This is the standing core of a 3 kW drone motor: it carries the stator and both shaft bearings and closes the pod below.

Datum: the pod's rim, z = 0, on the rotor axis.

- Pod: rim 88 mm across. Four M4 screws come from below on a 77 mm circle, 45° from the plug. Their bosses' inner faces lie on a 66 mm circle. The controller's top is at z = −8.
- Three-pole plug: 9 x 26 mm, centred 24 mm from the axis, long side tangential.
- Stator: bore 32 mm, hub 37 mm across, standing from z = 9 to 29. Its coils reach down to z = 6.5.
- The rotating ring, 88.6 mm outside, starts at z = 7.
- Bearings: 12 x 24 x 6 mm. Shims on the shaft touch their outer ends at z = −1.5 and z = 31.
- Loads: 158 N upward through the lower shim, 6.5 N m of torque.
- Rain and salt air. 240 a year.

Stator and bearings must share one axis, so this is a turned part, in 6061 for low mass and anodised against salt.

The flange is 88 mm across and 6 mm thick. It stays 0.5 mm below the coils and 1 mm below the turning ring, and gives the M4 screws their thread. A 65.8 mm pilot centres it between the pod's bosses.

The tube is 31.95 mm across for the bonded stator, which stands on a 36 mm shoulder at z = 9. Each end has a 24.03 mm bearing seat, 6 mm deep, with room for adhesive. Between them the bore narrows to 21 mm. Lift pulls the lower bearing up against that 1.5 mm shoulder, so the adhesive doesn't carry the 158 N.

A slot holds the plug. Six 12 mm holes on a 50 mm circle save about 14 g and open the pod to the stator's inner space.

The part in CadQuery (millimetres):

```python
"""Motor base. The origin is on the rotor axis, 6 mm below the pod's rim, so z here is the brief's z plus 6."""

from math import cos, radians, sin
import cadquery as cq

HINGE_PLAY = 0.05
BOND = 0.1
POD_D = 88
POD_TOP = 6
MOTOR_PCD = 77
PHASE_X = 24
PHASE_PLUG = (9, 26)
BASE_PILOT_D, BASE_BOTTOM, BASE_FLANGE_TOP, BASE_TOP = 65.8, 4.5, 12, 37
BASE_SHOULDER_D, STATOR_BORE, BASE_BORE = 36, 32, 21
VENTS, VENT_D, VENT_PCD = 8, 12, 50
BEARING = (12, 24, 6)
BEARING_BOND = 0.03
STATOR_Z = 15


def polar(r, angle):
    return r * cos(radians(angle)), r * sin(radians(angle))


MOTOR_HOLES = [polar(MOTOR_PCD / 2, 45 + 90 * k) for k in range(4)]
VENT_HOLES = [polar(VENT_PCD / 2, 360 * (k + 0.5) / VENTS) for k in range(1, VENTS - 1)]  # the phase plug takes the place of two


seat, wide = (BEARING[1] + BEARING_BOND) / 2, BEARING[2]
base = (
    cq.Workplane("XZ")
    .polyline([(seat + 0.4, BASE_BOTTOM), (BASE_PILOT_D / 2, BASE_BOTTOM), (BASE_PILOT_D / 2, POD_TOP), (POD_D / 2, POD_TOP), (POD_D / 2, BASE_FLANGE_TOP - 0.5),
               (POD_D / 2 - 0.5, BASE_FLANGE_TOP), (BASE_SHOULDER_D / 2, BASE_FLANGE_TOP), (BASE_SHOULDER_D / 2, STATOR_Z), ((STATOR_BORE - HINGE_PLAY) / 2, STATOR_Z),
               ((STATOR_BORE - HINGE_PLAY) / 2, BASE_TOP - 0.5), (STATOR_BORE / 2 - 0.5, BASE_TOP), (seat + 0.4, BASE_TOP), (seat, BASE_TOP - 0.4), (seat, BASE_TOP - wide),
               (BASE_BORE / 2, BASE_TOP - wide), (BASE_BORE / 2, BASE_BOTTOM + wide), (seat, BASE_BOTTOM + wide), (seat, BASE_BOTTOM + 0.4)])
    .close()
    .revolve(360, (0, 0, 0), (0, 1, 0))
    .copyWorkplane(cq.Workplane("XY"))
    .pushPoints(VENT_HOLES)
    .circle(VENT_D / 2)
    .cutBlind(BASE_FLANGE_TOP)
    .pushPoints([(PHASE_X, 0)])
    .slot2D(PHASE_PLUG[1] + BOND, PHASE_PLUG[0] + BOND, 90)
    .cutBlind(BASE_FLANGE_TOP)
    .pushPoints(MOTOR_HOLES)
    .circle(2)
    .cutBlind(BASE_FLANGE_TOP)
)

result = base
```
